The frame of a jewelry box's lid is bare board, and this part finishes it on the outside and on the edge that shows when the lid is open. The frame measures 304 x 184 mm outside and 26 high, with members 9 mm thick. On top only the outer 4 mm of the members is free, and the lid board inside it stands 0.5 mm higher; a flat panel is glued over both. The lower edge rests on the case each time the lid shuts. Two hinges lie on the rear face, with 2.5 mm screws 61 and 79 mm to each side of the middle, 12.5 mm above the lower edge. Hands rub the front and sides every day, while the rear usually faces a wall. Plan on 20,000 a year, fitted by hand.

Four separate pieces would put a seam at every corner, where hands rub. One strip round the whole frame has a single seam, and I place that in the middle of the rear. It is 0.5 mm leather, die-cut about 980 mm long and 39 wide.

Across the strip, 26 mm covers the face. Above, 4 mm turns in on the free lip. The leather's 0.5 mm brings the lip level with the lid board, so the top panel lies flat on both. Below, 9 mm turns under the full width of the members, because that edge is in view with the lid open and lands on the case.

Both turned edges are notched to mitres at the four corners, so nothing overlaps and the lid sits evenly. The seam has 0.2 mm of play for fitting by hand. Four 3.2 mm holes let the hinge screws pass without winding up the leather.

The part in FreeCAD (millimetres):

```python
"""Rim cover. One strip round the lid, mitred over both edges, with its seam at the rear."""

import math

import FreeCAD as App
import Part
from FreeCAD import Vector

SKIN = 0.5
THICK = 9
PANEL = 4
FIT, LIP = 0.2, 4  # play at the seam and the mitres, and the width of the frame's free lip
WIDTH = 305
DEPTH = 185
RIM_H = 27
HINGE_X = 70
LEAF_HOLES = [(-9, 13), (9, 13)]
HINGE_SCREWS = [(side * HINGE_X + x, z) for side in (-1, 1) for x, z in LEAF_HOLES]
RIVET_HOLE = 3.2
RIM = (WIDTH - 2 * SKIN, DEPTH - 2 * SKIN, RIM_H - 2 * SKIN)
PAST = 20  # how far a cut runs past the piece


def fold(length, across, reach, t=SKIN):
    """A mitred flap under the lower edge of the strip, with its bend, on the side y = across / 2."""
    half = (length - FIT) / 2 - t
    y = across / 2 - t  # where the bend ends and the flat flap begins
    run = reach - t
    c = math.sqrt(0.5)
    a = Vector(-half, y, -t)
    b = Vector(-half, y + 2 * t, t)
    d = Vector(-half, y + t, t)
    e = Vector(-half, y, 0)
    profile = Part.Wire(
        [
            Part.Arc(a, Vector(-half, y + 2 * t * c, t - 2 * t * c), b).toShape(),
            Part.LineSegment(b, d).toShape(),
            Part.Arc(d, Vector(-half, y + t * c, t - t * c), e).toShape(),
            Part.LineSegment(e, a).toShape(),
        ]
    )
    bend = Part.Face(profile).extrude(Vector(2 * half, 0, 0))
    corners = [(-half, y), (half, y), (half - run, y - run), (run - half, y - run)]
    outline = Part.makePolygon([Vector(px, py, 0) for px, py in corners + corners[:1]])
    flap = Part.Face(outline).extrude(Vector(0, 0, -t))
    return bend.fuse(flap)


def rounded_box(width, depth, start, end, radius):
    """A box centred on the z axis, with its upright edges rounded."""
    box = Part.makeBox(width, depth, end - start, Vector(-width / 2, -depth / 2, start))
    upright = [e for e in box.Edges if e.BoundBox.ZLength > (end - start) / 2]
    return box.makeFillet(radius, upright)


def hoop(width, depth, start, end):
    """A strip round the sides of a box, from z = start to z = end."""
    inside = rounded_box(width, depth, start, end, SKIN)
    outside = rounded_box(width + 2 * SKIN, depth + 2 * SKIN, start, end, 2 * SKIN)
    return outside.cut(inside)


width, depth, height = RIM
flaps = []
for i, (length, across) in enumerate([(width, depth), (depth, width)] * 2):
    lower = fold(length, across, THICK)
    upper = fold(length, across, LIP).mirror(Vector(0, 0, height / 2), Vector(0, 0, 1))
    for flap in (lower, upper):
        flaps.append(flap.rotated(Vector(0, 0, 0), Vector(0, 0, 1), 90 * i))
cover = hoop(width, depth, SKIN, height - SKIN).multiFuse(flaps).removeSplitter()

seam = Part.makeBox(
    FIT, 2 * PAST, 3 * height, Vector(-FIT / 2, depth / 2 - PAST, -1.5 * height)
)
rivets = [
    Part.makeCylinder(
        RIVET_HOLE / 2, 2 * PANEL, Vector(x, depth / 2 - PANEL, z - SKIN), Vector(0, 1, 0)
    )
    for x, z in HINGE_SCREWS
]

result = cover.cut([seam] + rivets)
Part.show(result)
```
